A hand winch needs its crank geared down to the rope drum. Design the small gear on the crank's shaft; the drum's wheel will be cut to match it.

- Shaft: 18 mm in diameter with two flats 14 mm apart. The flats start at a shoulder, and 12.5 mm of their length is free for this gear.
- The drum's axis is parallel, 79.5 mm away. The wheel may be up to 132 mm across the tips. Its 12 mm face starts 1.5 mm before the shoulder.
- Reduction between 3.7 and 4.0 to 1.
- Crank torque up to 42 N m, turned by hand in both directions.
- The gear must slip on to the shaft by hand.
- Outdoors, greased now and then.
- Output: 2,000 winches a year, one gear in each.

Module 3 gives 2 x 79.5 / 3 = 53 teeth in all. Eleven here and 42 on the wheel make 3.82 to 1; with 10 or 12 teeth the ratio falls outside the limits. The wheel's tips then come to 129.6 mm, inside the 132 allowed.

Eleven teeth at 20° would be undercut below a shift of about 0.35, so they are shifted by +0.4. That also thickens their roots. The wheel takes the opposite shift.

The gear is 12 mm wide, with 10.5 mm in mesh. The tooth force is 42 N m / 16.5 mm = 2.5 kN, which on so small a gear presses the flanks hard, so it is hardened C45.

The bore copies the shaft with 0.3 mm of play: 18.3 mm round and 14.3 mm across the flats. Between bore and tooth root 4.8 mm of steel is left.

The blank is turned, the bore broached, and the teeth hobbed on that bore so that they run true. Hardening and zinc plating follow.

The part in CadQuery (millimetres):

```python
"""Pinion."""

import math
import cadquery as cq

MODULE = 3
PINION_TEETH = 11
SHIFT = 0.4
BACKLASH = 0.2
SHAFT_D = 18
SHAFT_AF = 14
PINION_T = 12
KEY_PLAY = 0.3


def flats(d, across):
    r, y = d / 2, across / 2
    x = math.sqrt(r**2 - y**2)
    return (
        cq.Workplane("XY")
        .moveTo(x, -y)
        .threePointArc((r, 0), (x, y))
        .lineTo(-x, y)
        .threePointArc((-r, 0), (-x, -y))
        .close()
    )


def radial(r, angle):
    return r * math.cos(math.radians(angle)), r * math.sin(math.radians(angle))


def involute_gear(teeth, shift):
    """20 degree teeth with filleted roots, the first on +x."""
    pitch, pressure = MODULE * teeth / 2, math.radians(20)
    base, tip, root = pitch * math.cos(pressure), pitch + MODULE * (1 + shift), pitch - MODULE * (1.25 - shift)
    half = (MODULE * (math.pi / 2 + 2 * shift * math.tan(pressure)) - BACKLASH) / (2 * pitch) + math.tan(pressure) - pressure
    rolls = [math.sqrt((tip / base) ** 2 - 1) * k / 4 for k in range(5)]
    foot = [(root + up * MODULE, math.degrees(half + out * MODULE / root)) for up, out in ((0, 0.3), (0.15, 0.07))]
    flank = foot + [(base * math.hypot(1, t), math.degrees(half - t + math.atan(t))) for t in rolls]
    step = 360 / teeth
    tooth = [(r, -a) for r, a in flank] + [(tip, 0)] + flank[::-1] + [(root, step / 2)]
    points = [radial(r, a + k * step) for k in range(teeth) for r, a in tooth]
    outline = cq.Workplane("XY").moveTo(*points[0])
    for middle, end in zip(points[1::2], points[2::2] + points[:1]):
        outline = outline.threePointArc(middle, end)
    return outline.close()


pinion = involute_gear(PINION_TEETH, SHIFT).extrude(PINION_T)
bore = flats(SHAFT_D + KEY_PLAY, SHAFT_AF + KEY_PLAY).extrude(PINION_T)

result = pinion.cut(bore)
```
